- One of four sloping walls that lead hot slag and small cut parts from a laser table down into a drawer.
- Datum: the bay's centre plane, the upright face of the cross tube behind this wall, and the floor.
- The cross tube's face runs from 480 to 630 mm high, between walls at 375 mm either side of centre.
- The neighbouring slopes start at those walls at 485 high and come in by 200 each at 95.
- A drawer rail's flat top lies at 95 high, from 176 to 202 mm out from the cross tube. The wall's foot must end on it.
- Parts should slide, not lodge.
- 2400 a year.

From the cross tube at 485 mm to the rail at 95, the sheet drops 390 while it comes in 200. That is 63 degrees, and still 54 along the corner between two slopes, so scrap keeps moving.

The wall is 742 mm wide at the top and 362 at the foot, over its gutters, and follows the neighbouring slopes. At the top it stays 4 mm clear of each side wall, for the scatter of a welded frame. One 27 degree bend turns a 30 mm lip upright against the cross tube, where it is easy to weld.

It is 2 mm S235, laser cut, bent three times and painted with the bed. No holes are needed.

The gutters are for hot slag. With plain edges, the 4 mm clearance would run all the way down, and beside the neighbours' 2 mm sheet it would leave a slit of about 3 mm, through which slag drops past the drawer to the floor. So each sloping edge runs on under the neighbour and turns up 78 degrees behind it, 15 mm high and 3 clear. What slips under the neighbour's edge slides down the gutter into the drawer, and nothing has to fit tightly. The neighbours stay plain, and go in after this wall. Only a 4 mm square stays open at the top, in the corner of the tubes, for the frame's scatter.

The gutters' bends reach 0.5 mm lower than the sheet between them. The wall stands on the rail with these, and the weld fills the rest.

The model, in build123d:

```python
"""Hopper end. The origin lies on the cross tube's face, in the bay's centre plane, 485 above the floor; y points into the bay, z up."""

import math
from build123d import *

FRAME_X = 1050
SIDE_TUBE = (200, 200, 8)
SPINE_TUBE = (200, 200, 6)
LOW_Z = 95
INNER_X = FRAME_X - SIDE_TUBE[0]
BAY_W = INNER_X - SPINE_TUBE[0] / 2
HOPPER_Z, HOPPER_INSET, HOPPER_LIP = 485, 200, 30  # each reaches down to a scrap drawer
HOPPER_DROP = HOPPER_Z - LOW_Z
MEDIUM = 2
GUTTER = (6, 15)  # how far outside the neighbour's slope it lies, and its height; it catches slag that slips under the neighbour's edge
FOOT_RISE = 0.6  # along the slope: the gutters' bends dip below the sheet's foot, and stand on the rail
X = Vector(1, 0, 0)
Z = Vector(0, 0, 1)


def turned(place, way):
    return (place * Pos(way)).position - place.position


def bent(points, t, radius=None):
    """The section of a bent strip whose one face follows the points; the metal lies to their left."""
    r, p = radius or t, [Vector(q) for q in points]
    ways = [(b - a).normalized() for a, b in zip(p, p[1:])]
    sides = []
    for shift in (0, t):
        here, edges = p[0] + Z.cross(ways[0]) * shift, []
        for corner, a, b in zip(p[1:], ways, ways[1:]):
            turn = math.copysign(1, a.cross(b).Z)
            reach = r + t if turn > 0 else r
            back = reach * math.tan(math.acos(a.dot(b)) / 2)
            start, end = corner - a * back + Z.cross(a) * shift, corner + b * back + Z.cross(b) * shift
            if (start - here).length > 1e-6:
                edges.append(Edge.make_line(here, start))
            edges.append(Edge.make_tangent_arc(start, a, end))
            here = end
        sides.append([*edges, Edge.make_line(here, p[-1] + Z.cross(ways[-1]) * shift)])
    ends = [Edge.make_line(q, q + Z.cross(way) * t) for q, way in ((p[0], ways[0]), (p[-1], ways[-1]))]
    return Face(Wire([*sides[0], ends[1], *sides[1][::-1], ends[0]]))


def pan(plane, outline, flanges, t, radius=None):
    """Adds a sheet on the plane, outline anticlockwise, with flanges {edge: points (outward, up) from that edge}."""
    p, n = [Vector(q) for q in outline], len(outline)
    ways = [(p[(k + 1) % n] - p[k]).normalized() for k in range(n)]
    back, r = [0] * n, radius or t
    for k, legs in flanges.items():
        angle = math.atan2(legs[0][1], legs[0][0])
        back[k] = (r + t if angle > 0 else r) * math.tan(abs(angle) / 2)
    corners = []
    for k in range(n):
        a, b = ways[k - 1], ways[k]
        corners.append(p[k] + (b * back[k - 1] - a * back[k]) / a.cross(b).Z)
    extrude(plane * Face(Wire.make_polygon(corners)), amount=t, dir=plane.z_dir)
    for k, legs in flanges.items():
        relief = []
        for other, a, b in (((k - 1) % n, ways[k - 1], ways[k]), ((k + 1) % n, ways[k], ways[(k + 1) % n])):
            hollow = Vector(legs[0]).length * math.tan(math.acos(a.dot(b)) / 2) if a.cross(b).Z < 0 else 0
            relief.append(math.ceil(hollow + t) if other in flanges else 0)
        start, end = corners[k] + ways[k] * relief[0], corners[(k + 1) % n] - ways[k] * relief[1]
        out = ways[k].cross(Z)
        section = Plane(start + out * back[k], x_dir=out, z_dir=-ways[k]) * bent([(-back[k], 0), (0, 0), *legs], t, r)
        extrude(plane * section, amount=(end - start).length, dir=turned(plane.location, ways[k]))


width = BAY_W

slope = Vector(0, -HOPPER_INSET, HOPPER_DROP)
half, way = width / 2 - 2 * MEDIUM, slope.normalized()
edge, foot, fold = width / 2 + GUTTER[0], FOOT_RISE - slope.length, math.acos(way.Y ** 2)  # fold: the angle between two slopes
outline = [(edge, 0), (-edge, 0), (HOPPER_INSET - edge, foot), (edge - HOPPER_INSET, foot)]
gutter = [(GUTTER[1] * math.cos(fold), GUTTER[1] * math.sin(fold))]
with BuildPart() as plate:
    pan(Plane((0, 0, 0), x_dir=-X, z_dir=way.cross(X)), outline, {0: [(HOPPER_LIP * way.Z, -HOPPER_LIP * way.Y)], 1: gutter, 3: gutter}, MEDIUM)
    Box(2 * half, 4 * HOPPER_INSET, 4 * HOPPER_DROP, mode=Mode.INTERSECT)  # cut back at the top, clear of the side walls

result = plate.part
```
